Needed: the right-hand wall of a welded sheet cover over a small motor drive, with the cable's entry. Datum: the drive's swing axis in the base plate's face; x across, y up, depth forward.

- The wall is welded between a top and a floor, whose inner faces are at y 27.3 and −37.3. Their edges will be cut to follow it. It starts at the base plate and ends at the front wall's inner face, depth 82.8.
- Inside: a gear case up to x 28, 21 mm deep; a motor up to x −1.7, 76 mm deep.
- A post on the gear case, at (24, −30), ends at depth 39 with an M3 thread, to steady the cover.
- The cable comes in from the front through an M12 gland at (21, 1), with nuts 15 mm across flats.
- Outside, a mounting flange begins at x 42.
- Hot spatter, and tugs on the cable; 300 a year.

The motor is deep and narrow, the gear case wide and shallow. A wall that steps between them leaves a face pointing forward for the cable, beside the motor instead of in front of it.

The piece is 1.21 mm DC01 steel, laser cut and bent twice. From the base plate it rises at x 36, 6 mm clear of the flange. At depth 40.2 it turns inward, and at x 4 forward again, 4.5 mm clear of the motor. The step's inner face lands on the post at depth 39, so an M3 screw through a 3.8 mm hole ties the wall down near the gland and takes the cable's tugs.

The step is 32 mm wide. The 12.2 mm gland hole sits far enough from both bends for 15 mm nuts to lie flat. One front corner is rounded to fit into the bend between top and front wall. The sheet is deburred before welding and powder coated after it.

The model, in CadQuery:

```python
"""Cover step. The stepped wall that carries the gland."""

import cadquery as cq

COVER_X, COVER_STEP_X, COVER_Y, COVER_DEEP, COVER_T = (-46, 36), 4, (-38.5, 28.5), 84, 1.21
GLAND_AT, GLAND_HOLE, POST_AT, POST_L, COVER_HOLE = (21, 1), 12.2, (24, -30), 18, 3.8
WCASE_H = 21
COVER_SHALLOW = WCASE_H + POST_L + COVER_T

COVER_INSIDE = (COVER_Y[0] + COVER_T, COVER_Y[1] - COVER_T)

# The section of bent sheet, with inside radii of one thickness.
step = (
    cq.Workplane("XZ", origin=(0, COVER_INSIDE[0], 0))
    .moveTo(COVER_STEP_X - COVER_T, COVER_DEEP - COVER_T)
    .lineTo(COVER_STEP_X - COVER_T, COVER_SHALLOW + COVER_T)
    .tangentArcPoint((2 * COVER_T, -2 * COVER_T))
    .lineTo(COVER_X[1] - 2 * COVER_T, COVER_SHALLOW - COVER_T)
    .tangentArcPoint((COVER_T, -COVER_T))
    .lineTo(COVER_X[1] - COVER_T, 0)
    .lineTo(COVER_X[1], 0)
    .lineTo(COVER_X[1], COVER_SHALLOW - 2 * COVER_T)
    .tangentArcPoint((-2 * COVER_T, 2 * COVER_T))
    .lineTo(COVER_STEP_X + COVER_T, COVER_SHALLOW)
    .tangentArcPoint((-COVER_T, COVER_T))
    .lineTo(COVER_STEP_X, COVER_DEEP - COVER_T)
    .close()
    .extrude(-(COVER_INSIDE[1] - COVER_INSIDE[0]))
)
step = step.faces(">Z").edges(">Y").fillet(COVER_T)

result = (
    step.copyWorkplane(cq.Workplane("XY", origin=(0, 0, COVER_SHALLOW)))
    .pushPoints([GLAND_AT])
    .hole(GLAND_HOLE)
    .pushPoints([POST_AT])
    .hole(COVER_HOLE)
)
```
